A bench microscope stands on a hollow cast base that is open below and holds a 5 V dimmer and a 1 W lamp. This part closes it. Datum: the lamp's axis, x rearward, in the plane of the base's rim.

- Rim: 2.5 mm wide; outer corners at (x, ±y) = (-65, 25), (-61, 28.5), (-56.5, 67.5), (114.5, 67.5), (120.5, 28.5), (125.5, 25), radius 4 mm. Nothing may stand out beyond it.
- Four M3 bosses, level with the rim, at x = -45 and 97, y = ±48. Their screws also hold rubber feet 11 mm across.
- Screw heads inside come within 1.2 mm of the rim's plane. A circuit board covers x 11 to 69, y -62 to -22.
- Let in air below the lamp. The outlets, in the base's deck behind the lamp, total 240 mm².
- The feet carry 56 N: 3.7 kg and a 20 N hand.
- Indoors, 5 to 40 °C, wiped with 70% ethanol.
- 4,000 a year.

The rim supports the whole edge, and each foot stands directly under a boss. The 56 N therefore squeezes the sheet and hardly bends it, so a flat plate without folds is enough. It also stays clear of the screw heads 1.2 mm inside.

I chose 0.91 mm DC01 steel, laser cut, which needs no die at 4,000 a year. Paint keeps the steel from rusting when it is wiped.

The outline follows the rim 0.8 mm inside its edge. That keeps the sheet from standing out if it sits a little off centre, and leaves 1.7 mm lying on the rim. Four 3.4 mm holes give the M3 screws 0.2 mm all round.

Five slots of 40 x 3 mm, 9 mm apart, are centred under the lamp. They open about 590 mm², more than twice the outlets, so the inlet does not throttle the air. The outermost slot ends at y = -19.5, 2.5 mm short of the circuit board.

The model, in CadQuery:

```python
"""Bottom cover. z = 0 is its underside; its top, at z = 0.91, lies against the base's rim."""

import cadquery as cq

UP = (0, 0, 1)
SIDES = (-1, 1)


def mirrored(half):
    """An outline that is symmetric about the x axis, from its +y half."""
    return [*((x, -y) for x, y in half), *reversed(half)]


def inset(points, by):
    """The corners of an anticlockwise outline, moved inward."""
    moved = []
    for before, point, after in zip([points[-1], *points], points, [*points[1:], points[0]]):
        at = cq.Vector(*point)
        a, b = (cq.Vector(*UP).cross(step).normalized() for step in (at - cq.Vector(*before), cq.Vector(*after) - at))
        at = at + (a + b) * (by / (1 + a.dot(b)))
        moved.append((at.x, at.y))
    return moved


COVER_T = 0.91
BASE_PLAN = mirrored([(-65, 25), (-61, 28.5), (-56.5, 67.5), (114.5, 67.5), (120.5, 28.5), (125.5, 25)])
CORNER_R = 4
FEET = [(x, side * 48) for x in (-45, 97) for side in SIDES]
VENT_W = 3
VENT_PITCH = 9

result = (
    cq.Workplane("XY")
    .polyline(inset(BASE_PLAN, 0.8))
    .close()
    .extrude(COVER_T)
    .edges("|Z")
    .fillet(CORNER_R)
    .pushPoints(FEET)
    .circle(3.4 / 2)
    .cutThruAll()
    .rarray(1, VENT_PITCH, 1, 5)  # air for the lamp
    .slot2D(40, VENT_W)
    .cutThruAll()
)
```
